One frame plate holds the motor and the screw element of a belt-driven compressor. Datum: motor axis at mid travel, in the plane where both bear; x toward the machines, y across, z up.

- Motor, 37 kg: flange 300 mm wide, four M12 bolts on a 187.4 mm square, slides 15 mm up and down. Its 38 mm shaft passes through. A 5 mm plate, 300 mm wide, slides with it between flange and face and takes in the flange's 230 mm spigot.
- Element, about 20 kg: rotor axes at z 317, y 0 and 55. Its cover, 46 mm in radius round both, passes through. Four M10 bolts: y −48 and 103, z 274 and 360.
- Base plate: top at z −160, reaching x −50 to 345, y ±172, with an opening from x −1 to 285, at most y ±125.
- A lug for the belt screw joins the face at y −135 to −85, z 193 to 203.
- Belts pull the axes together with 700 N at x −36; pulleys begin at x −22.

The finished drive is craned in. Indoors, 800 a year.

The motor's overhang wants a deep bracket, the belts a flat face. One blank of 5 mm S235 gives both: laser-cut, folded twice and welded to the base plate.

Two cheeks run back 270 mm and taper toward their ends. They stand 320 mm apart inside, so the 300 mm flange has 10 mm on each side. The motor's bolts run in slots 42 mm long and 12.6 mm wide: 12 mm of bolt and 30 mm of travel. The shaft's opening is 130 x 160 mm. The element's opening leaves 1 mm round its cover.

Above the cheeks the plate stands alone. The belts bend it with 700 N · 33.5 mm = 23,450 N mm. At the narrowest place below the element's bolts 258 mm of width remain (W = 1,075 mm³), which makes 22 MPa.

Four 24 mm holes take a sling with four legs: two in the face, and one in each cheek at x 220, z −120. The drive's centre of mass lies about 120 mm behind the front two and 150 mm below, so from these alone it would hang tipped back by nearly 40°. The rear two legs must be 375 mm longer than the front one at y −95 and 335 mm longer than the one at y 115, as their holes lie that much lower; on equal legs the drive would pitch steeply forward. All four hang plumb from a lifting frame, since legs drawn to a hook close above would lean on the element.

The part in FreeCAD (millimetres):

```python
"""Upright."""

from math import pi, sqrt
import FreeCAD as App
import Part
from FreeCAD import Vector

X, Y, Z = Vector(1, 0, 0), Vector(0, 1, 0), Vector(0, 0, 1)

MOTOR_Z = 195
FRAME_T = 5
FRAME_HALF = 165
MOUNT_H = 30
B5_SQUARE = 265 / sqrt(2)
MOTOR_PULLEY = 125
ROTOR_PULLEY = 100
BELT_L = 987
BELT_RUN = BELT_L - pi * (MOTOR_PULLEY + ROTOR_PULLEY) / 2
CENTRES = round((BELT_RUN + sqrt(BELT_RUN**2 - 2 * (MOTOR_PULLEY - ROTOR_PULLEY) ** 2)) / 4)
TAKE_UP = (-15, 15)
ROTOR_GAP = 55
FLANGE_BOLTS = [(y, z) for y in (-48, ROTOR_GAP + 48) for z in (-43, 43)]


def prism(corners, direction):
    return Part.Face(Part.makePolygon(corners + corners[:1])).extrude(direction)


def channel(half, leg, t, z0, z1):
    """An upright U of sheet with its back at x = -t and its legs toward +x, bent at inside radius t."""
    flat = half - 2 * t  # half the width of the back between the bends
    end = leg - t
    outer, inner = 2 * t * sqrt(0.5), t * sqrt(0.5)

    def line(a, b):
        return Part.LineSegment(Vector(*a, z0), Vector(*b, z0)).toShape()

    def arc(a, b, c):
        return Part.Arc(Vector(*a, z0), Vector(*b, z0), Vector(*c, z0)).toShape()

    section = Part.Wire([
        line((end, -half), (t, -half)),
        arc((t, -half), (t - outer, -flat - outer), (-t, -flat)),
        line((-t, -flat), (-t, flat)),
        arc((-t, flat), (t - outer, flat + outer), (t, half)),
        line((t, half), (end, half)),
        line((end, half), (end, half - t)),
        line((end, half - t), (t, half - t)),
        arc((t, half - t), (t - inner, flat + inner), (0, flat)),
        line((0, flat), (0, -flat)),
        arc((0, -flat), (t - inner, -flat - inner), (t, t - half)),
        line((t, t - half), (end, t - half)),
        line((end, t - half), (end, -half)),
    ])
    return Part.Face(section).extrude(Z * (z1 - z0))


def slot(a, b, radius, t):
    """A cutter through the back, with round ends centred on the (y, z) points a and b."""
    a, b = Vector(-t, *a), Vector(-t, *b)
    along = (b - a).normalize() * radius
    side = X.cross(along)
    outline = Part.Wire([
        Part.LineSegment(a - side, b - side).toShape(),
        Part.Arc(b - side, b + along, b + side).toShape(),
        Part.LineSegment(b + side, a + side).toShape(),
        Part.Arc(a + side, a - along, a - side).toShape(),
    ])
    return Part.Face(outline).extrude(X * t)


SOLE_TOP = MOUNT_H + FRAME_T - MOTOR_Z

t, shoulder, top, cheek = FRAME_T, 235, CENTRES + 58, 270
travel, middle = TAKE_UP[1] - TAKE_UP[0], sum(TAKE_UP) / 2

upright = channel(FRAME_HALF, cheek, t, SOLE_TOP, shoulder)
upright = upright.cut(prism(
    [Vector(x, FRAME_HALF, z) for x, z in ((30, shoulder), (cheek, SOLE_TOP + 25), (cheek, shoulder))],
    Y * (-2 * FRAME_HALF),
))
upright = upright.fuse(prism(
    [Vector(-t, y, z) for y, z in ((-150, shoulder), (150, shoulder), (ROTOR_GAP + 65, top), (-65, top))],
    X * t,
)).removeSplitter()

holes = [slot((0, TAKE_UP[0]), (0, TAKE_UP[1]), 130 / 2, t)]
reach = (12 + travel - 12.6) / 2
for y in (-B5_SQUARE / 2, B5_SQUARE / 2):
    for z in (middle - B5_SQUARE / 2, middle + B5_SQUARE / 2):
        holes.append(slot((y, z - reach), (y, z + reach), 12.6 / 2, t))
holes.append(slot((0, CENTRES), (ROTOR_GAP, CENTRES), 94 / 2, t))
for y, z in FLANGE_BOLTS:
    holes.append(Part.makeCylinder(5.5, t, Vector(-t, y, CENTRES + z), X))
for y, z in ((-95, shoulder + 20), (115, shoulder - 20)):  # for a sling
    holes.append(Part.makeCylinder(12, t, Vector(-t, y, z), X))
holes.append(Part.makeCylinder(12, 2 * FRAME_HALF, Vector(220, -FRAME_HALF, -120), Y))  # through both cheeks, for the sling's rear legs

result = upright.cut(holes).removeSplitter()
Part.show(result)
```
